This part keeps feet, clothes and dirt off the gearbox and the upper runs of both tracks at the front of a stair-climbing chair. It rests on two cross bars whose tops lie in one plane, with M5 threads 70 mm either side of the centre line; the rear pair is 256 mm behind the front pair, which is the datum. The tracks' outer edges run 164 mm from the centre. Their cleats pass 52 mm below the plane at the datum and 24 mm below it 416 mm further back. Footrest plates stand 173 mm from the centre. From 29 to 69 mm behind the datum, side plates at 170 to 173 mm reach up to 81 mm below the plane in front and 84 behind. A brake lever with a 22 mm knob rises through the plane at 294 mm, and a hand crank lies behind it, 85 mm off centre. Both must be reached without tools. We need 200 a year.

The cover carries no load, so it is one piece of 1.5 mm aluminium 5052-H32, which bends well. At 200 a year, laser cutting and bending need no form tool.

The skirts have to pass between the tracks at 164 mm and the footrest plates at 173. An outside width of 344 mm leaves 6.5 mm to the tracks and 1 mm to the plates. Both shoulders are rolled to an inside radius of 28 mm, so legs meet no sharp edge there. All cut edges are broken by 0.3 mm on both faces of the sheet: left square, they would be sharp at the front, near the feet, and round the notch, where a hand reaches in. The two corners where the notch meets the rear edge are rounded to 6 mm, since a break alone would leave them pointed. From 16 mm behind the front screws, the skirts' lower edge slopes from 76 mm below the bars' plane to 112 mm at the rear: that covers the cleats and stays about 3 mm above the side plates.

A notch 224 mm wide, open to the rear, starts 278 mm behind the front screws. The brake lever stands up through it, and a hand reaches the crank. Four M5 screws in 5.5 mm holes hold the cover, so it comes off quickly for service.

CAD program (CadQuery, mm):

```python
"""Cover. y = 0 is its front edge, 12 mm ahead of the front screws; z = 0 is the plane of the bars' tops, z up."""

import cadquery as cq

CLEAR = {3: 3.4, 4: 4.5, 5: 5.5, 6: 6.6, 8: 9}  # ISO 273
EDGE_BREAK = 0.3  # on all cut edges
COVER_T = 1.5
COVER_R = 28
COVER_X = 172
COVER_L = 428
COVER_NOTCH_X, COVER_NOTCH_Y, COVER_NOTCH_R = 112, 290, 25
COVER_TIP_R = 6  # where the notch meets the rear edge
SKIRT = [(0, -34, 4), (16, -42, 6), (28, -76, 6), (408, -112, 14), (443, -70, 45), (COVER_L, -38, 6)]
BAR_Y = (12, 268)
BAR_SCREW_X = 70

outer_r = COVER_R + COVER_T
flat_x = COVER_X - outer_r

# The bent sheet, with its legs longer than needed
sheet = (
    cq.Workplane("XZ")
    .moveTo(-COVER_X, -120)
    .vLineTo(-COVER_R)
    .tangentArcPoint((outer_r, outer_r))
    .hLineTo(flat_x)
    .tangentArcPoint((outer_r, -outer_r))
    .vLineTo(-120)
    .hLine(-COVER_T)
    .vLineTo(-COVER_R)
    .tangentArcPoint((-COVER_R, COVER_R))
    .hLineTo(-flat_x)
    .tangentArcPoint((-COVER_R, -COVER_R))
    .vLineTo(-120)
    .close()
    .extrude(-(COVER_L + 20))
)

# The side view, with a radius at each corner of the skirt
side = (
    cq.Workplane("YZ", origin=(-(COVER_X + 1), 0, 0))
    .polyline([(0, 5), *[(y, z) for y, z, r in SKIRT], (COVER_L, 5)])
    .close()
    .extrude(2 * (COVER_X + 1))
)
for y, z, r in SKIRT:
    side = side.edges(cq.selectors.NearestToPointSelector((0, y, z))).fillet(r)

notch = (
    cq.Workplane("XY", origin=(0, COVER_NOTCH_Y + 100, 0))
    .rect(2 * COVER_NOTCH_X, 200)
    .extrude(COVER_T)
    .edges("|Z")
    .fillet(COVER_NOTCH_R)
)
screw_holes = (
    cq.Workplane("XY")
    .pushPoints([(s * BAR_SCREW_X, y) for s in (-1, 1) for y in BAR_Y])
    .circle(CLEAR[5] / 2)
    .extrude(COVER_T)
)

cover = sheet.intersect(side).cut(notch).cut(screw_holes)
cover = cover.edges("|Z").edges(">Y").edges(">Z").fillet(COVER_TIP_R)
# Cut edges are longer than the sheet is thick, and shorter than the bend lines
cover = cover.edges().filter(lambda e: COVER_T + 0.1 < e.Length() < COVER_L - 0.1).chamfer(EDGE_BREAK)

result = cover
```
